- Leads six thin wires of 24 V at most, a bundle of about 3.5 mm, through the loop of a running roller chain inside a crawler's sealed body.
- Datum: centre of a Ø50 pocket, 8 mm high, cut into the body's side wall. The wall's face lies at y -10 and the pocket reaches y -25; z is taken from the pocket's mid-height.
- The wires come down a Ø7.8 hole at y -25.5 and leave toward the motor, whose side is at y +6.
- The chain runs along x between y 0 and -8. The top of its lower run is at z -5.8; its upper run hangs at about z +18 when new, lower as wear is taken up, and may sag onto the guard.
- Oil mist, -10 to 45 °C outside.
- 150 a year.

The wires must cross 8 mm of moving chain, and a worn chain will touch whatever carries them. Phenolic laminate insulates, stands oil and wear, and is milled from plate without a mould.

The piece is a 22 mm wide slice of a Ø49.9 disc, 7.92 mm thick. It slides into the pocket with 0.04 mm above and below for adhesive, so it needs no screws in the sealed wall. It overhangs the wall by 11 mm, to y +1, and so covers the chain's full width. Its underside clears the lower run by 1.8 mm.

A 5.5 mm tunnel takes the bundle and leaves 1.2 mm of laminate above and below. Its mouth is countersunk, so that no sharp edge meets the insulation there. At the outboard end a 10 mm slot gives the wires room to turn up into their hole. The two 6 mm arms beside it stay in the pocket as extra bonding area. The wires start to bend up at the tunnel's end in the slot, where a plain hole would leave a sharp edge against the insulation: this end has the mouth's countersink too, 0.7 mm deep at 90°, cut from the slot's open end. The slot's inner corners have a radius of 1.5 mm, which leaves 7 mm of flat floor for the countersink's 6.9 mm rim; a radius of 3.2 mm would leave only 3.6 mm.

The wires turn most sharply 4.6 mm further out, over the edge where their hole meets the pocket's roof. The body's designer is asked to break that edge by 0.5 mm.

The part in FreeCAD (millimetres):

```python
"""Wire guard."""

import FreeCAD as App
import Part
from FreeCAD import Vector

RIGHT = Vector(0, 1, 0)
LEFT = Vector(0, -1, 0)
BODY_Z = (36, 93)
PLUG_AT = (100, -47.5)
WAY_D, WAY_Y, WAY_Z = 50, -22, (46.5, 54.5)  # the pocket: diameter, y of its centre, floor and roof
WIRE_GUARD_HALF, WIRE_GUARD_Y, WIRE_TUNNEL = 11, (-39, -21), 5.5  # half width, y of the slot's floor and of the mouth, tunnel's diameter


def outline(points, z):
    """A face at height z from square corners (x, y) or (x, y, radius)."""
    corners = [Vector(p[0], p[1], z) for p in points]
    bends = []
    for i, p in enumerate(points):
        corner = corners[i]
        if len(p) == 2:
            bends.append((corner,))
            continue
        r = p[2]
        back = (corners[i - 1] - corner).normalize()
        ahead = (corners[(i + 1) % len(corners)] - corner).normalize()
        centre = corner + (back + ahead) * r
        middle = centre - (back + ahead).normalize() * r
        bends.append((corner + back * r, middle, corner + ahead * r))
    edges = []
    for i, bend in enumerate(bends):
        edges.append(Part.LineSegment(bends[i - 1][-1], bend[0]).toShape())
        if len(bend) == 3:
            edges.append(Part.Arc(*bend).toShape())
    return Part.Face(Part.Wire(edges))


def make_wire_guard():
    """Bonded into the wall's pocket, whose centre, the brief's datum, lies here at (100, -22, 50.5). A slack chain comes down on its back."""
    x, (root, mouth), axis = PLUG_AT[0], WIRE_GUARD_Y, sum(WAY_Z) / 2
    front, rear = x - WIRE_GUARD_HALF, x + WIRE_GUARD_HALF
    guard = Part.makeCylinder((WAY_D - 0.1) / 2, WAY_Z[1] - WAY_Z[0] - 0.08, Vector(x, WAY_Y, WAY_Z[0] + 0.04))
    profile = outline([(front, -50), (x - 5, -50), (x - 5, root, 1.5), (x + 5, root, 1.5), (x + 5, -50), (rear, -50), (rear, mouth, 1), (front, mouth, 1)], BODY_Z[0])
    guard = guard.common(profile.extrude(Vector(0, 0, BODY_Z[1] - BODY_Z[0])))

    r, sink = WIRE_TUNNEL / 2, 0.7
    guard = guard.cut(Part.makeCylinder(r, mouth - root + 1, Vector(x, mouth, axis), LEFT))
    guard = guard.cut(Part.makeCone(r + sink, r, sink, Vector(x, mouth, axis), LEFT))
    guard = guard.cut(Part.makeCone(r + sink, r, sink, Vector(x, root, axis), RIGHT))  # the wires bend up here; the rim needs the slot's flat floor
    return guard.removeSplitter()


result = make_wire_guard()
Part.show(result)
```
